When the gas ballast of a rotary vane vacuum pump is open, air enters the second stage past a 5 mm stainless ball, and this seat is what the ball shuts on as the stage's pressure rises, up to 57 times a second (two vanes at 1,720 rpm). Measured from the face of a cast-iron plate, it sits in an 8 mm bore against a shoulder 8 mm deep, where the 6 mm ball chamber begins; the ball's centre must lie 9.4 mm deep when shut, and the air, metered by a 2.2 mm hole upstream, arrives through a groove 4 mm deep that must stay open. Up to 1.5 bar pushes from the ball's side, in air, water and solvent vapour and oil at up to about 90 °C; 2,400 are needed a year.

The ball needs a clean sealing line, and the seat must stay put although the pressure pushes it out of its bore, away from the shoulder. That push is small: 50 mm² × 0.15 N/mm² = 7.5 N. A press fit carries it, so the outside is 8.03 for the 8 mm bore, with a 0.3 chamfer on the end that goes in first.

I turn it from free-cutting brass. Brass is softer than the ball, so the line beds in, and it grows more than iron when hot, so the grip does not fade.

The 45° cone opens from 3 to 4.2 mm. A 5 mm ball touches it at 5 / √2 = 3.5 mm, clear of both edges. The 3 mm bore has 7.1 mm² against 3.8 mm² in the metering hole, so it does not set the flow. A length of 4 mm fills the bore from the shoulder up to the floor of the air groove.

The part in CadQuery (millimetres):

```python
"""Check seat. z = 0 is its outer end, 4 mm below the plate's face; z runs into the plate, and the shoulder lies at z = 4."""

import cadquery as cq

SEAT_D = 8
SEAT_GRIP = 0.03
SEAT_L = 4
SEAT_BORE = 3
CHECK_D = 4.2


def turned(profile, arc=360):
    """Revolves points (r, z) about z."""
    return cq.Workplane("XZ").polyline(profile).close().revolve(arc, (0, 0, 0), (0, 1, 0))


r, cone = (SEAT_D + SEAT_GRIP) / 2, (CHECK_D - SEAT_BORE) / 2
result = turned(
    [
        (SEAT_BORE / 2, 0),
        (r, 0),
        (r, SEAT_L - 0.3),
        (r - 0.3, SEAT_L),
        (CHECK_D / 2, SEAT_L),
        (SEAT_BORE / 2, SEAT_L - cone),
    ]
)
```
